Design the upright collar that joins the body shell of a guided vehicle, about 10 kg, to its chassis and hides the electronics between shell and deck. It is welded to the shell's top at 345 mm above the floor and stays under a deck whose underside is at 452 mm; inside it stand two welded chassis rails, 380 mm long, with outer faces 415 mm apart and M4 threads at x = ±55 and ±180 from the middle, 417 mm high. The shell is lowered over the rails from above, units on its top leave room out to x = 214 mm, and 100 are made a year.

The collar must pass over a weldment whose width scatters, then hold without rattling. I make it 410 × 420 mm outside in 1.5 mm sheet. The inside width is 417 mm, 1 mm more than the rails on each side, and that gap can be shimmed before the screws are tightened.

Eight 4.5 mm holes, four a side, sit 72 mm above its lower edge. With 10 kg they carry about 12 N each, so stiffness of the side walls matters more than strength, and four screws along each wall keep it straight.

The height is 106 mm, which leaves 1 mm under the deck, so the deck rests on the chassis and never on the shell.

DC01 is laser-cut as one strip, its corners rolled to 14 mm, and welded shut in the middle of the rear wall, away from the screws.

The part in CadQuery (millimetres):

```python
"""Neck. Its lower edge is z = 0, 345 above the floor, and the rear points to +x."""

import cadquery as cq

THIN = 1.5
STOUT = 3
SEAM_GAP = 0.1
CLEAR = {3: 3.4, 4: 4.5, 5: 5.5, 6: 6.6, 8: 9}
SHELL_TOP = 345
NECK_L, NECK_W, NECK_R = 410, 420, 14
NECK_SCREW_X, NECK_SCREW_Z = (-180, -55, 55, 180), 417
DECK_TOP = 455


def box_band(length, width, r, t, height):
    """A ring with four rolled corners; its seam lies in the middle of the rear."""
    upright = (True, True, False)
    outer = cq.Workplane("XY").box(length, width, height, centered=upright).edges("|Z").fillet(r)
    inner = (
        cq.Workplane("XY")
        .box(length - 2 * t, width - 2 * t, height, centered=upright)
        .edges("|Z")
        .fillet(r - t)
    )
    seam = cq.Workplane("XY").center(length / 2, 0).box(4 * t, SEAM_GAP, height, centered=upright)
    return outer.cut(inner).cut(seam)


# Each screw hole runs through both side walls
screw_holes = (
    cq.Workplane("XZ")
    .pushPoints([(x, NECK_SCREW_Z - SHELL_TOP) for x in NECK_SCREW_X])
    .circle(CLEAR[4] / 2)
    .extrude(NECK_W, both=True)
)

neck = box_band(NECK_L, NECK_W, NECK_R, THIN, DECK_TOP - STOUT - 1 - SHELL_TOP).cut(screw_holes)

result = neck
```
